Beside a robot's lower arm hangs a spring unit that takes part of the arm's weight. Its springs push a piston up and a foot down. This part is the body that ties the foot to the head, where the unit hangs on a pin.

Heights are from the pin's axis; the pin runs front to back.

- The head's plug fills the body from 42 mm below the axis to 35 mm above, where a shoulder rests on the body's end. The foot's plug is 30 mm long, with its shoulder 665 mm below. Both plugs are 171.4 × 90.4 mm.
- Each plug has M10 threads in its two narrow sides, 28 mm either side of centre, at heights −15 and −648.
- A plastic shoe, 171.4 × 91.4 mm, slides inside over 223 mm in grease.
- The pin's screw and bearing are reached through the body, 56 mm clear.
- Pull: up to 7.5 kN, varying with every move.

A closed rectangular section guides the shoe, carries the pull and covers the springs, all in one piece. I take 180 × 100 × 4 mm steel tube, which is 172 × 92 mm inside and leaves the shoe 0.3 mm on each side. It must be precision tube with the inner weld bead removed, or the shoe would catch on it. Even precision tube of this size can be out by more than the shoe's 0.6 mm of play in all, and the plugs have no more than that across the width. So the tube is measured inside, and shoe and plugs are milled to suit it, with the same gaps.

It is sawn to 700 mm, the distance between the two shoulders. Four 11 mm holes at each end take the M10 screws. Each screw carries 7.5 / 4 = 1.9 kN, and bears on 10 × 4 mm of wall at 47 MPa. The tube itself is hardly loaded: at the upper screws, with the holes and the pin's opening taken off, about 1,570 mm² remain, or 5 MPa.

The screws at both ends also hold back the springs: whoever undoes the lower four frees the foot, and whoever undoes the upper four frees the body with the foot in it. Either is driven down with up to 7.5 kN. A plain body gives no warning of this. So each narrow side, which is flat over 80 mm, gets two yellow polyester labels of 70 × 40 mm, stuck on after painting. One is centred at height −615, just above the lower screws, and one at −48, just below the upper ones; both stay 5 mm clear of the screws' 16 mm heads. They read: "Springs under load. Block the foot before undoing."

A 56 mm opening in each broad face gives access to the pin from one side and lets it in from the other.

The part in OpenSCAD (millimetres):

```openscad
/* Balancer tube. */

$fn = 96;
eps = 0.5;

CLEAR = 11;  // M10

BOX_TUBE = [180, 100, 4, 10];  // width, depth, wall, corner; precision tube EN 10305-5, its bead removed
TUBE_TOP = 35;
TUBE_BOTTOM = -665;
HOLE_SPACING = 56;
HOLE_HEIGHTS = [-15, TUBE_BOTTOM + 17];  // head, foot
SEAT = 56;

width = BOX_TUBE[0];
depth = BOX_TUBE[1];
wall = BOX_TUBE[2];
corner = BOX_TUBE[3];

module rounded_rectangle(x, y, r) {
    offset(r = r)
        square([x - 2 * r, y - 2 * r], center = true);
}

module box_tube() {
    translate([0, 0, TUBE_BOTTOM])
        linear_extrude(height = TUBE_TOP - TUBE_BOTTOM)
            difference() {
                rounded_rectangle(width, depth, corner);
                rounded_rectangle(width - 2 * wall, depth - 2 * wall, corner - wall);
            }
}

// Clearance holes for the screws, through both narrow sides
module screw_holes() {
    for (z = HOLE_HEIGHTS, y = [-HOLE_SPACING / 2, HOLE_SPACING / 2])
        translate([0, y, z])
            rotate([0, 90, 0])
                cylinder(d = CLEAR, h = width + 2 * eps, center = true);
}

// Round openings in both wide sides
module seats() {
    rotate([90, 0, 0])
        cylinder(d = SEAT, h = depth + 2 * eps, center = true);
}

// After painting, each narrow side gets two warning labels, 70 wide and 40 high, centred at z = -615 and -48
difference() {
    box_tube();
    screw_holes();
    seats();
}
```
